Background: a robot's hollow lower arm has a hand hole for reaching the cable ties, closed by a flat sheet hatch. Something soft must seal the hatch against the arm's flat face, which is left as cast and painted.

Requirements, from the centre of the hole:
- Hand hole 72 × 128 mm with R35 corners; hatch 104 × 160 mm with R15 corners.
- Six M4 screws, 44 mm to each side, at −66, 0 and +66 mm along the length.
- A spacer ring, 8 mm across and 2 mm high, surrounds each screw and sets the gap between hatch and arm.
- Keep out dust, splashes and oil mist. The hatch is opened a few times in the machine's life.
- 400 a year.

The rings fix the gap at 2 mm, so the seal's free thickness decides how hard it presses. At 3 mm it is squeezed by a third, enough to follow paint and small unevenness without bowing a thin hatch. Closed-cell nitrile sponge stands oil and doesn't soak up water.

It is die-cut from sheet in one stroke. The outside follows the hatch, 104 × 160 mm. The opening is 70 × 126 mm with R34 corners.

Six 8 mm holes let the spacer rings bear directly on the painted arm and the hatch, with no sponge between. At the middle screws 4 mm of sponge is left outside the ring and 5 mm inside, so the seal isn't broken there.

The part in FreeCAD (millimetres):

```python
"""Hatch gasket."""

import FreeCAD as App
import Part
from FreeCAD import Vector


def grid(first, second):
    return [(a, b) for a in first for b in second]


def rounded_box(width, length, height, radius):
    box = Part.makeBox(width, length, height, Vector(-width / 2, -length / 2, 0))
    upright = [e for e in box.Edges if abs(e.CenterOfMass.z - height / 2) < 1e-6]
    return box.makeFillet(radius, upright)


GASKET_T, GASKET_SET = 3, 2
GASKET_STOP = (4.3, 8, GASKET_SET)  # rings in a gasket, which the cover is tightened on
HATCH_SIZE = (104, 160)
HATCH_WAY = (72, 128)
HATCH_CORNER = 35
HATCH_SCREWS = grid((-44, 44), (-66, 0, 66))

gasket = rounded_box(*HATCH_SIZE, GASKET_T, 15)
gasket = gasket.cut(rounded_box(*[s - 2 for s in HATCH_WAY], GASKET_T, HATCH_CORNER - 1))
for x, y in HATCH_SCREWS:
    gasket = gasket.cut(Part.makeCylinder(GASKET_STOP[1] / 2, GASKET_T, Vector(x, y, 0)))

result = gasket
Part.show(result)
```
